Pulling with 25 N, this link carries the movement of a rocker to the knuckle of a wooden middle finger. Take x = 0, y = 0 at the knuckle pin and x toward the rocker: the pin belongs to a clip and stands 6.5 mm beside the link's mid-plane, with a 3.2 × 3 mm tab to seat at x = 0 and a rear leg from x = 13.4 to 16.6 mm whose lip hooks 2 mm further back behind the link; the rocker's 4.2 × 3 mm pin lies at x = 131 mm, in a space 4.6 mm wide, about 4° askew. A rubber band of 2 × 1.5 mm strands must hold at (95, −8.3) and pull toward the knuckle, and 3,000 links are made a year.

The rocker leaves 4.6 mm of width, and the link runs askew in it, so I use 3 mm birch plywood, laser-cut. The rocker eye is 6 mm for a pin that measures 5.16 mm over its corners; that play takes up the 4°.

At the clip, a sprung slot would be weak under a side load, so the tab gets a plain one of 3.1 mm. The rear slot is 6.2 mm long. The leg with its lip measures 5.2 mm, passes through, and then slides under.

The offset pin bends the link sideways. Beside the rear slot 5.5 mm of height is left: 25 × 5.7 / (5.5 × 3² / 6) = 17 MPa, and 1.5 MPa of pull on top. Three-ply birch bears some 60 MPa in bending along its face grain, but only about 10 MPa across it, so the link must be laid on the sheet with the face grain along its length; cut across, it would break. The middle of the link is 7 mm deep.

The band's hook hangs below the link, with its toe pointing at the rocker, so the band pulls into the throat. A window and a short slit are ornament.

The part in build123d (millimetres):

```python
"""Middle drive link."""

from functools import cache
from math import acos, asin, atan2, cos, degrees, dist, hypot, radians, sin, sqrt, tan
from build123d import *

T = 3
GAP = 0.2  # between plies that turn on each other
PRESS = 0.1  # a joint grips on two cut edges, by this much; the kerf is set on a test strip of each batch of sheet
SLACK = 0.2  # room across the sheet's thickness in every mortise and slot: sheet 0.3 under to 0.2 over size fits
SLIT = 2.2
TAB = 3.2
LINK_HOLE = 6
RIB_PITCH = 20
KNOT_X, BAND_Z, HOOK_DROP = -219.5, 20.5, 8.3
BAND_REACH = 29  # from knot to hook with the finger open
FINGERS = ("little", "ring", "middle", "index")
FAN_X, FAN = 112, (-6.3, -2, 2, 6.3)
KNUCKLE_R = 389
PIVOT_Z = 23
LANE = T + 0.25
DRIVE_PIN = (9, 8)
CURL = (0, 0, 10, 32)
CLIP_SPAN = 15
CLIP_SLOT = 6.2
ROCKER_X, ROCKER_Z = (-127, -134.5, -141, -127), 14
ROCKER_Y = tuple(RIB_PITCH * (k - 1.5) for k in range(4))
ROCKER_LEAN = (36, 43, 33, 36)
ROCKER_PIN = 22.5
LINK_SHIFT = (1.1, 1.1, 1.1, 1)  # of each link's eye from the middle of its rocker


def polar(r, angle, centre=(0, 0)):
    return centre[0] + r * cos(radians(angle)), centre[1] + r * sin(radians(angle))


def heading(a, b):
    return degrees(atan2(b[1] - a[1], b[0] - a[0]))


def apart(a, b):
    return hypot(b[0] - a[0], b[1] - a[1])


def polygon(corners):
    """A face through corners (x, y) or (x, y, radius)."""
    path = []
    for k, corner in enumerate(corners):
        p = Vector(*corner[:2])
        a, b = ((Vector(*corners[j % len(corners)][:2]) - p).normalized() for j in (k - 1, k + 1))
        if len(corner) == 2:
            path.append([p])
        else:
            r, half = corner[2], acos(a.dot(b)) / 2
            path.append([p + a * (r / tan(half)), p + (a + b).normalized() * (r / sin(half) - r), p + b * (r / tan(half))])
    edges = []
    for here, there in zip(path, path[1:] + path[:1]):
        edges += [Edge.make_three_point_arc(*here)] if len(here) == 3 else []
        edges += [Edge.make_line(here[-1], there[0])]
    face = Face(Wire(edges))
    return face if face.normal_at().Z > 0 else -face


def hull(a, ra, b, rb):
    """Two circles and the tangents between them."""
    way, flank = heading(a, b), degrees(acos((ra - rb) / apart(a, b)))
    back = Edge.make_three_point_arc(*(polar(ra, way + turn, a) for turn in (flank, 180, -flank)))
    front = Edge.make_three_point_arc(*(polar(rb, way + turn, b) for turn in (-flank, 0, flank)))
    return Face(Wire([back, Edge.make_line(back @ 1, front @ 0), front, Edge.make_line(front @ 1, back @ 0)]))


class Outline(BaseSketchObject):
    def __init__(self, *corners, rotation=0, mode=Mode.ADD):
        super().__init__(polygon(corners), rotation, mode=mode)


class Window(BaseSketchObject):
    def __init__(self, *corners, radius=0.5):
        super().__init__(polygon([(*c, radius) for c in corners]), mode=Mode.SUBTRACT)


class Slit(BaseSketchObject):
    """A round-ended cut along a line of points."""

    def __init__(self, *points, width=SLIT):
        runs = [hull(a, width / 2, b, width / 2) for a, b in zip(points, points[1:])]
        super().__init__(runs[0].fuse(*runs[1:]) if runs[1:] else runs[0], mode=Mode.SUBTRACT)


class Bore(BaseSketchObject):
    def __init__(self, diameter):
        super().__init__(Face(Wire.make_circle(diameter / 2)), mode=Mode.SUBTRACT)


class Mortise(BaseSketchObject):
    """Grips a tab or key of that width by its two cut edges, and clears its thickness."""

    def __init__(self, width=TAB, rotation=0, sheet=T):
        super().__init__(Face.make_rect(width - PRESS, sheet + SLACK), rotation, mode=Mode.SUBTRACT)


def spot(place, *point):
    return tuple((place * Pos(*point)).position)


def side_view(x, y, z, yaw=0):
    """An upright plane: x toward the wrist, y up."""
    return Pos(x, y, z) * Rot(0, 0, yaw) * Rot(90, 0, 0)


def link_plane(pin, eye, offset):
    """The upright plane of a link that runs through eye and stands offset beside pin, and the link's length."""
    plan, rise = apart(pin, eye), eye[2] - pin[2]
    run = sqrt(plan**2 - offset**2)
    yaw = heading(pin, eye) - degrees(asin(offset / plan))
    return side_view(*pin, yaw) * Pos(0, 0, -offset) * Rot(0, 0, degrees(atan2(rise, run))), hypot(run, rise)


def open_link(f):
    """The plane of a drive link with its finger on the open stop."""
    pin, eye, foot = spot(KNUCKLES[f], *DRIVE_PIN, -LANE), LINK_EYES[f], (ROCKER_X[f], ROCKER_Z)
    reach, span = sqrt(dist(DRIVE_PINS[f], eye)**2 - (pin[1] - eye[1])**2), apart(foot, pin[::2])
    x, z = polar(ROCKER_PIN, heading(foot, pin[::2]) - degrees(acos((span**2 + ROCKER_PIN**2 - reach**2) / (2 * span * ROCKER_PIN))), foot)
    return link_plane(pin, (x, eye[1], z), 2 * LANE)[0]


EACH = range(len(FINGERS))
OUTWARD = (1, 1, -1, -1)  # which face of each rocker looks away from the middle
KNUCKLES = [side_view(*polar(KNUCKLE_R, 180 - fan, (FAN_X, 0)), PIVOT_Z, 180 - fan) for fan in FAN]
CRANK_BARS = [KNUCKLES[f] * Rot(0, 0, CURL[f]) for f in EACH]
ROCKER_FEET = [side_view(ROCKER_X[f], ROCKER_Y[f], ROCKER_Z) for f in EACH]
ROCKERS = [ROCKER_FEET[f] * Rot(0, 0, 90 + ROCKER_LEAN[f]) for f in EACH]
DRIVE_PINS = [spot(bar, *DRIVE_PIN, -LANE) for bar in CRANK_BARS]
LINK_EYES = [spot(ROCKERS[f], ROCKER_PIN, 0, -OUTWARD[f] * LINK_SHIFT[f]) for f in EACH]
LINKS, LINK_LENGTHS = zip(*(link_plane(DRIVE_PINS[f], LINK_EYES[f], 2 * LANE) for f in EACH))
KNOTS = [(KNOT_X, y, BAND_Z) for y in ROCKER_Y]
KNOTS_BY_LINK = [spot(open_link(f).inverse(), *KNOTS[f]) for f in EACH]
LINK_HOOKS = [(x + sqrt(BAND_REACH**2 - (y + HOOK_DROP)**2 - z**2), -HOOK_DROP) for x, y, z in KNOTS_BY_LINK]


def pin_foot(offset, skew):
    """Where the leaning pin of a clip meets its link."""
    return (T / 2 - offset) * tan(radians(skew))


CLIP_HEEL = CLIP_SPAN + TAB / 2 + 2 * GAP  # the rear edge of a link's slot, about which the link swings onto its clip


def clip_seats(offset, skew=0):
    with Locations((pin_foot(offset, skew), 0)):
        Mortise()
    with Locations((CLIP_HEEL - CLIP_SLOT / 2, 0)):
        Rectangle(CLIP_SLOT, T + SLACK, mode=Mode.SUBTRACT)


def drive_link(f):
    """From the clip at the knuckle to the eye in the rocker, with a hook below for the band."""
    length, (hook, throat) = LINK_LENGTHS[f], LINK_HOOKS[f]
    with BuildPart() as piece:
        with BuildSketch():
            Outline((-4.2, -4.2, 2), (18, -4.2, 2), (22, -7, 2), (hook - 4.5, -7), (hook - 3, throat - 3.6, 1), (hook + 2.5, throat - 3.6, 1),
                    (hook + 2.5, throat - 1.4, 0.5), (hook, throat - 1.4), (hook, -7), (length - 12, -7, 5), (length, -5.5), (length, 4.5),
                    (length - 27, 4.5, 1), (length - 32, 0, 1), (23, 0), (19.5, 4.5, 1), (-4.2, 4.5, 3))
            with Locations((length, 0)):
                Circle(5.6)
                Bore(LINK_HOLE)
            clip_seats(2 * LANE)
            Window((length - 29, -3.6), (length - 10, -3.6), (length - 10, 1.2), (length - 25, 1.2))
            Slit((hook + 3, -3.5), (length - 35, -3.5))
        extrude(amount=T)
    return piece.part


@cache
def make_middle_drive_link():
    return drive_link(2)


result = make_middle_drive_link()
```
